For transport, a model helicopter's two main blades fold back over its tail boom. Something must hold them there.

- Datum: the boom's axis, 229 mm behind the main shaft.
- Boom: 12 mm round tube. The holder goes on and comes off by hand, without sliding along the boom.
- Under the boom: the tail's 2 mm pushrod runs 17 mm below the axis, and a 3 mm brace on each side about 20 mm below it.
- Blades: painted wood, 32 mm of chord and 4.4 mm thick, about 24 g each. They lie nearly flat and cross this place 81 and 62 mm above the axis, centred over the boom within 2 mm. They slope down to the rear by 6° and 11°.
- The blades must not rattle, rub through their paint or slip out sideways in a car.
- Case: 140 mm wide inside, with its lid at least 140 mm above the axis.
- One per machine, so 15,000 a year, as cheap as possible.

Soft foam holds painted wood without marking it, and an 8 mm sheet can be cut to its whole shape by one stroke of a steel-rule die. There is nothing else to make or join.

The blades go through two closed slits, 40 mm wide and 4 mm high, at the heights where they pass. The slits are 0.4 mm tighter than the blades, and the blades' slope adds to the pinch. Closed ends keep the blades from working out sideways. The price is that the holder must be drawn off over their tips.

At the foot, a keyhole of 11.4 mm grips the 12 mm boom. Its throat is about 8 mm, so the foam springs over the tube and stays. The legs flare below the throat to guide it on.

The outline is 50 mm wide at the slits, which leaves 5 mm of foam beside each end.

CAD program (CadQuery, mm):

```python
"""Blade holder, drawn flat: origin on the boom's axis, x to the left, y up, z forward from the holder's rear face.
The rotor head's sizes, from which the slits' heights follow, have x to the nose, y to the left and z up from the ground."""

import math
import cadquery as cq

X, Y, Z = cq.Vector(1, 0, 0), cq.Vector(0, 1, 0), cq.Vector(0, 0, 1)
SIDES = (1, -1)  # left, right
BOOM_Z = 113
BOOM_D = 12
SWASH_Z = 162.5
INNER_R = 14.5
FLYBAR_Z = 203
SPINDLE_Z = 220
MIXER_X, MIXER_Y, MIXER_ARMS, ARM_THICK, MIXER_CRANK = -7.5, 8.2, (18, -7.5), 2.6, 1.4  # the long arm is cranked inward
GRIP_ARM = 12
BLADE_Y = 37
BALL_NECK = 2.9
LONG_ROD, PITCH_LINK = 41.5, 17.3  # between the balls
TEETER = 10
FOLDS = (97.5, -100)
HOLDER_X, HOLDER_THICK = -229, 8


def turn(point, axis, angle):
    return cq.Location(cq.Vector(point), axis, angle)


def about(point, axis, angle):
    return turn(point, axis, angle) * cq.Location(point * -1)


def spot(place, point=(0, 0, 0)):
    return cq.Vector((place * cq.Location(cq.Vector(point))).toTuple()[0])


def outline(points):
    """A closed wire through the corners (x, y, radius), each rounded."""
    wire = cq.Workplane("XY")
    for i, (x, y, radius) in enumerate(points):
        here = cq.Vector(x, y, 0)
        before, after = points[i - 1], points[(i + 1) % len(points)]
        back, on = ((cq.Vector(p[0], p[1], 0) - here).normalized() for p in (before, after))
        half = back.getAngle(on) / 2
        run = radius / math.tan(half)
        start, end = here + back * run, here + on * run
        middle = here + (back + on).normalized() * (radius * (1 / math.sin(half) - 1))
        wire = wire.lineTo(start.x, start.y) if i else wire.moveTo(start.x, start.y)
        wire = wire.threePointArc((middle.x, middle.y), (end.x, end.y))
    return wire.close()


def mirrored(half):
    """A whole outline from its half at y > 0."""
    return [*half, *[(p[0], -p[1], *p[2:]) for p in half[::-1] if p[1]]]


def swing(centre, axis, point, anchor, length):
    """The least turn about the axis that brings point to a link's length from anchor."""
    foot = centre + axis * (point - centre).dot(axis)
    arm, reach = point - foot, anchor - foot
    a, b = arm.dot(reach), axis.cross(arm).dot(reach)
    spread = math.acos((arm.Length ** 2 + reach.Length ** 2 - length ** 2) / 2 / math.hypot(a, b))
    return min(((math.degrees(math.atan2(b, a) + k * spread) + 180) % 360 - 180 for k in SIDES), key=abs)


LONG_BALL, SHORT_BALL = (MIXER_ARMS[0], 0, ARM_THICK + BALL_NECK - MIXER_CRANK), (MIXER_ARMS[1], 0, ARM_THICK + BALL_NECK)  # on a mixing arm
BALL_Y = MIXER_Y + SHORT_BALL[2]  # the plane of the pitch links
HALVES = (turn((0, 0, 0), Z, 0), turn((0, 0, 0), Z, 180))  # the left blade's half of the head, and the right one's
SEESAW = turn((0, 0, FLYBAR_Z), Y, -TEETER)
BLADES = []
for half, fold in zip(HALVES, FOLDS):
    mixer = SEESAW * half * cq.Location(cq.Plane(origin=(MIXER_X, MIXER_Y, 0), xDir=(1, 0, 0), normal=(0, 1, 0)))
    grip = cq.Location(cq.Vector(0, 0, SPINDLE_Z)) * half
    mixer = about(spot(mixer), Y, swing(spot(mixer), Y, spot(mixer, LONG_BALL), spot(half, (INNER_R, 0, SWASH_Z)), LONG_ROD)) * mixer
    grip = about(spot(grip), Y, swing(spot(grip), Y, spot(grip, (-GRIP_ARM, BALL_Y, 0)), spot(mixer, SHORT_BALL), PITCH_LINK)) * grip
    BLADES.append(grip * turn((0, BLADE_Y, 0), Z, 90 + fold))
BLADE_SECTION = (10, -22, 4.4, 0.8)  # nose, tail, thickness, trailing edge; from the bolt's line


def holder_slot(blade):
    """How high above the boom's axis a folded blade passes the holder."""
    middle = spot(blade, (0, -sum(BLADE_SECTION[:2]) / 2, 0))
    along = spot(blade, X) - spot(blade)
    point = middle + along * ((HOLDER_X - middle.x) / along.x)
    return point.z - BOOM_Z


HOLDER_HALF, HOLDER_TOP, HOLDER_FOOT = 25, 91, -12
HOLDER_SLIT, HOLDER_EYE, HOLDER_THROAT = (40, 4), BOOM_D - 0.6, 8  # closed slits that pinch the blades, and a keyhole that snaps over the boom
HOLDER_OUTLINE = [(y, z, r) for z, y, r in mirrored([(HOLDER_EYE / 2, HOLDER_EYE / 2, HOLDER_EYE / 2 - 0.1), (-2.4, HOLDER_EYE / 2, 4), (-4.3, HOLDER_THROAT / 2 - 0.15, 1), (HOLDER_FOOT, BOOM_D / 2 + 0.5, 1.5),
                                                     (HOLDER_FOOT, 17, 3), (5, 13.5, 8), (16, HOLDER_HALF, 10), (HOLDER_TOP, HOLDER_HALF, 10)])]
HOLDER_SLITS = [(0, round(holder_slot(blade), 1)) for blade in BLADES]

holder = outline(HOLDER_OUTLINE).extrude(HOLDER_THICK)
slits = cq.Workplane("XY").pushPoints(HOLDER_SLITS).slot2D(*HOLDER_SLIT).extrude(HOLDER_THICK)

result = holder.cut(slits)
```
